This gear takes the drive from a gearmotor to the rear axle of a small pipe robot. The motor gives 14 N m at 38 rpm, and half as much torque again at its peak. The axle must get at least 17 N m and turn at 23 rpm or more.

It meshes with the axle's gear: module 1.5, 30 teeth, 20° pressure angle, 8 mm wide. The motor can be placed to suit the centre distance. Its shaft is 12 mm, with a key 4 mm wide that stands 1.5 mm proud and is 7 mm long. The shaft ends flush with the outer face of the axle's gear. Measured from the motor's face there are 11 mm to the hull wall, and the axle's gear starts 1 mm from that face.

The gears run greased in dry nitrogen, in both directions. We need 60 a year.

The tooth count follows from speed and torque. With 18 teeth the axle turns at 22.8 rpm, too slow. With 25 it gets 16.8 N m, too little. I take 20 teeth: 25.3 rpm and 21 N m before losses, with room on both sides.

At the 15 mm pitch radius 14 N m is 933 N. Over a face of 8 mm the root sees 933 / (8 × 1.5 × 0.32) = 243 MPa, and about 365 at the peak, in both directions. That calls for hardened teeth, so the blank is turned from 16MnCr5, hobbed and case hardened. The bore is ground afterwards, because hardening distorts it.

The face is as wide as the mating gear's; more would carry nothing. The teeth are thinned by 0.12 mm for backlash. The 12 mm bore has a 0.5 mm lead-in. The keyway is 4 mm wide and 1.8 deep, which clears the key's top by 0.3 mm and leaves 5 mm of metal up to the tooth root.

A key alone leaves the pinion free along the shaft: it can creep 1 mm to the motor's face or 2 mm to the hull wall. The key alone is hard pressed too: 14 N m at the shaft's 6 mm radius is 2333 N, which on 1.5 × 7 mm makes 222 MPa, and 333 at the peak, in both directions. So I set the pinion with retaining compound on the clean, dry shaft, flush with its end, and let it cure before the gears are greased. Even at 10 MPa the film's 250 mm² carry 250 × 10 × 6 = 15 N m, which leaves the key only the peaks.

The model, in CadQuery:

```python
"""Travel pinion. Set on its keyed shaft with retaining compound, flush with the shaft's end."""

import math
import cadquery as cq

LEAD = 0.5  # lead-in chamfer
TRAVEL_M = 1.5
PINION_TEETH = 20
GEAR_W = 8
BACKLASH = 0.12
PINION_BORE = 12
KEY_W, KEY_DEPTH = 4, 1.8


def polar(r, degrees):
    return r * math.cos(math.radians(degrees)), r * math.sin(math.radians(degrees))


def gear(module, teeth, width, backlash=BACKLASH):
    """Involute teeth of 20 degrees; the first stands on x."""
    pitch = module * teeth / 2
    base, tip, root = pitch * math.cos(math.radians(20)), pitch + module, pitch - 1.25 * module

    def involute(r):
        a = math.acos(min(base / r, 1))
        return math.degrees(math.tan(a) - a)

    def half(r):
        return math.degrees((math.pi * module - 2 * backlash) / 4 / pitch) + involute(pitch) - involute(r)

    profile = cq.Workplane("XY").moveTo(*polar(root, half(base) - 360 / teeth))
    for k in range(teeth):
        mid = 360 * k / teeth
        profile = (
            profile.lineTo(*polar(root, mid - half(base)))
            .lineTo(*polar(base, mid - half(base)))
            .threePointArc(polar(pitch, mid - half(pitch)), polar(tip, mid - half(tip)))
            .lineTo(*polar(tip, mid + half(tip)))
            .threePointArc(polar(pitch, mid + half(pitch)), polar(base, mid + half(base)))
            .lineTo(*polar(root, mid + half(base)))
        )
    return profile.close().extrude(width)


wheel = gear(TRAVEL_M, PINION_TEETH, GEAR_W)
wheel = wheel.cut(cq.Workplane("XY").circle(PINION_BORE / 2).extrude(GEAR_W))
wheel = wheel.edges(cq.NearestToPointSelector((0, 0, 0))).chamfer(LEAD)

keyway = cq.Workplane("XY").box(PINION_BORE / 2 + KEY_DEPTH, KEY_W, GEAR_W, centered=(False, True, False))

result = wheel.cut(keyway)
```
